The central floor of a small quadcopter carries the flight controller and the cover's standoffs, and ties two upright side plates together. The plates' inner faces are 40.5 mm either side of the centre and their outer faces 42.5 mm, with slots 9.94 mm long at x = 0 and ±33 mm, cut 0.05 mm higher than the thickest sheet in the lot that plates and floor come from, so 2.05 mm for a 2 mm lot; the controller has M3 holes on a 30.5 mm square, and the four M3 standoffs stand 31.8 mm from the centre on both axes. Wires pass up through the middle, the arms begin 50 mm out in x, and a camera holder swings to within 4 mm of the floor's underside. A hard landing loads it with 12 N downward; 500 are needed a year.

With only 4 mm free below, the floor has to be flat and thin, without ribs. I rout it from 2 mm PA6 sheet. Low button heads on the standoff screws, 1.65 mm high, still leave 2.35 mm.

Six tongues, each 10 mm wide, press into the side plates. They share the 12 N, so each takes about 2 N over 20 mm² of nylon. The two in the middle are ears that reach to 52 mm; the four outer lugs reach to 46 mm. A side plate therefore finds its ear first and then its lugs, which makes it easier to press on. Each ear has a 3.2 mm hole.

The body is 86 mm long in x at the corners and 78 mm at its waist, clear of the arms. A 20 mm hole in the centre passes the wires, two 20 × 4 mm slots take a strap, and four windows save mass.

The part in CadQuery (millimetres):

```python
"""Bay deck."""

import math
import cadquery as cq

T = 2  # black nylon sheet. Stock runs up to 0.26 over: it is sorted into lots, and each lot is cut with its thickest reading here
RELIEF = 0.85  # corner radius of the reliefs beside a tab's root
NOTCH = (1.8, 1)  # relief on each side of a tab's root
LEAD_IN = 0.4
TAB = 10
M3_HOLE = 3.2
SIDE_Y = 41.5
SIDE_IN = SIDE_Y - T / 2
BAY_CORNER, BAY_WAIST = 43, 39
LUG_X, LUG_Y, LUG_R = 33, 46, 2
EAR_Y, EAR_HOLE_Y, EAR_R = 52, 47.5, 4
BAY_WINDOW = [(10, 35, 2.6), (25.2, 25.2, 30), (34.4, 9.4, 2.5), (37.8, 34.4, 4)]
STRAP_SLOT, STRAP_SLOT_Y = (20, 4), 17
BAY_HOLE = 20  # for the wires
BOARD_HOLES = 30.5  # flight controller pattern, M3
COVER_HOLES = 45  # the larger flight controller pattern, turned by 45 degrees
COVER_SCREW_R = COVER_HOLES * math.cos(math.radians(45))
SIDES = (1, -1)
QUARTERS = [(sx, sy) for sx in SIDES for sy in SIDES]
COVER_SCREWS = [(COVER_SCREW_R, 0), (0, COVER_SCREW_R), (-COVER_SCREW_R, 0), (0, -COVER_SCREW_R)]


def flipped(corners, sx=1, sy=1):
    return [(sx * x, sy * y, r) for x, y, r in corners]


def both_x(half):
    """The half outline and its mirror image in x."""
    return half + [c for c in flipped(half, sx=-1)[::-1] if c[0]]


def both_y(half):
    return half + [c for c in flipped(half, sy=-1)[::-1] if c[1]]


def tab_up(x, y, length, height, tip=LEAD_IN):
    """The corners of a tab and its two reliefs on a level edge, toward +x."""
    root = y - math.copysign(NOTCH[1], height)
    half = [(length / 2, y + height, tip), (length / 2, root, RELIEF), (length / 2 + NOTCH[0], root, RELIEF), (length / 2 + NOTCH[0], y, 0)]
    return [(x + u, v, r) for u, v, r in flipped(half, sx=-1)[::-1] + half]


def profile(corners):
    """A closed outline through the corners, each rounded by its radius."""
    points = [cq.Vector(x, y, 0) for x, y, _ in corners]
    outline = cq.Workplane("XY")
    for i, (*_, r) in enumerate(corners):
        corner = points[i]
        back = (points[i - 1] - corner).normalized()
        ahead = (points[(i + 1) % len(points)] - corner).normalized()
        half_angle = back.getAngle(ahead) / 2
        setback = r / math.tan(half_angle)
        start = corner + back * setback
        outline = outline.lineTo(start.x, start.y) if i else outline.moveTo(start.x, start.y)
        if r:
            middle = corner + (back + ahead).normalized() * (r / math.sin(half_angle) - r)
            end = corner + ahead * setback
            outline = outline.threePointArc((middle.x, middle.y), (end.x, end.y))
    return outline.close()


ear = tab_up(0, SIDE_IN, TAB, EAR_Y - SIDE_IN, EAR_R)[4:]
quarter = [*ear, *tab_up(LUG_X, SIDE_IN, TAB, LUG_Y - SIDE_IN, LUG_R), (BAY_CORNER, SIDE_IN, 0)]

deck = profile(both_x(both_y(quarter))).extrude(T)
for s in SIDES:
    flank = (
        cq.Workplane("XY")
        .moveTo(s * BAY_CORNER, SIDE_IN)
        .threePointArc((s * BAY_WAIST, 0), (s * BAY_CORNER, -SIDE_IN))
        .close()
        .extrude(T)
    )
    deck = deck.cut(flank)
for sx, sy in QUARTERS:
    deck = deck.cut(profile(flipped(BAY_WINDOW, sx, sy)).extrude(T))

deck = (
    deck.faces(">Z").workplane(origin=(0, 0, 0))
    .pushPoints([(0, STRAP_SLOT_Y), (0, -STRAP_SLOT_Y)])
    .slot2D(*STRAP_SLOT)
    .cutThruAll()
)
deck = (
    deck.faces(">Z").workplane(origin=(0, 0, 0))
    .rarray(BOARD_HOLES, BOARD_HOLES, 2, 2)
    .hole(M3_HOLE)
    .pushPoints([(0, 0)])
    .hole(BAY_HOLE)
    .pushPoints([*COVER_SCREWS, (0, EAR_HOLE_Y), (0, -EAR_HOLE_Y)])
    .hole(M3_HOLE)
)

result = deck
```
